Job: run on a rubber track under a small carrier. Datum: the roller's middle plane and axis.

- The track's flat inner face is 55 mm from the axis and 90 wide.
- Two rows of guide horns stand on it at x ±19, each 12 wide at its base, 7 at its tip, 20 high. They must pass freely and keep the track from running off.
- Two sealed 6204 bearings (20 x 47 x 14), inner faces at x ±23.85, secured against moving inward by circlips.
- Fixed plates at x ±42 on each side.
- Up to 3.7 kN radially on a kerb's edge, side forces in turns, up to 172 rpm.
- Mud, grit and water.
- 3,000 a year.

3,000 a year of a thick, waisted, round part favours a casting over bar, most of which would become chips. Cast iron stands up to grit and turns easily.

The roller is a spool 110 mm in diameter and 80 wide, 2 mm clear of each plate. Two treads, each 11 mm wide, run outside the horns. Their inner edges are at x ±29, 4 mm beyond the horns' bases. Between them the waist is 62 mm in diameter, 24 mm below the treads, which clears the 20 mm horns by 4.

The waist would lock in a mould parted across the axis, so the roller is cast lying on its side, round one core. It is then turned in two set-ups.

The bearing seats are 46.98 mm, a press fit. A circlip groove inside each takes side force; even there 6 mm of wall remains. The end faces are dished by 4 mm between rim and hub. With the roller on its side these dishes would lock in the sand, so the core's ends are widened to 98 mm and form them. The core is glued from two halves, each drawn from its box along the axis.

CAD program (CadQuery, mm):

```python
"""Roller. Its axis, the brief's x, is z here; z = 0 is its middle plane."""

import cadquery as cq

BEAM_GAP = 84
ROLLER_D, ROLLER_W, ROLLER_TREAD, ROLLER_DISH = 110, 80, 11, 4
HUB_D, RIM = 62, 6
BEARING = (20, 47, 14)  # 6204
BEARING_SEAT = 46.98
CLIP_GROOVE_D = 49.5
CLIP_GROOVE_W = 1.85
COLLAR_L = 4
WHEEL_PLAY = 0.3  # between a wheel's collars and its plates, until the axle's nuts draw the plates in


def bearing_at(gap):
    """From a wheel's middle to the inner face of each bearing, between plates that far apart."""
    return (gap - WHEEL_PLAY) / 2 - COLLAR_L - BEARING[2]


def both_ends(half):
    """A profile that is the same above and below its middle."""
    return half + [(r, -z) for r, z in reversed(half)]


def hub_bore(gap, width):
    """The bearing seat with its lead-ins and both circlip grooves."""
    seat, face = BEARING_SEAT / 2, bearing_at(gap)
    profile = both_ends([(seat, face - CLIP_GROOVE_W), (CLIP_GROOVE_D / 2, face - CLIP_GROOVE_W), (CLIP_GROOVE_D / 2, face),
                         (seat, face), (seat, width / 2 - 1), (seat + 1, width / 2), (0, width / 2)])
    return cq.Workplane("XZ").polyline(profile).close().revolve(360, (0, 0, 0), (0, 1, 0))


def roller_section():
    """The spool's half section."""
    tread, face, hub = ROLLER_D / 2, ROLLER_W / 2, HUB_D / 2
    profile = both_ends([(hub, face - ROLLER_TREAD - 3), (tread, face - ROLLER_TREAD), (tread, face - 1), (tread - 1, face),
                         (tread - RIM, face), (tread - RIM - 3, face - ROLLER_DISH),
                         (hub + 3, face - ROLLER_DISH), (hub, face), (0, face)])
    return (
        cq.Sketch()
        .polygon(profile + profile[:1])
        .vertices()
        .filter(lambda v: abs(v.Center().x - hub) < 0.1 and abs(v.Center().y) < face - 1)
        .fillet(4)
        .reset()
        .vertices()
        .filter(lambda v: abs(abs(v.Center().y) - face + ROLLER_DISH) < 0.1)
        .fillet(3)
        .reset()
    )


roller = (
    cq.Workplane("XZ")
    .placeSketch(roller_section())
    .revolve(360, (0, 0, 0), (0, 1, 0))
    .cut(hub_bore(BEAM_GAP, ROLLER_W))
)

result = roller
```
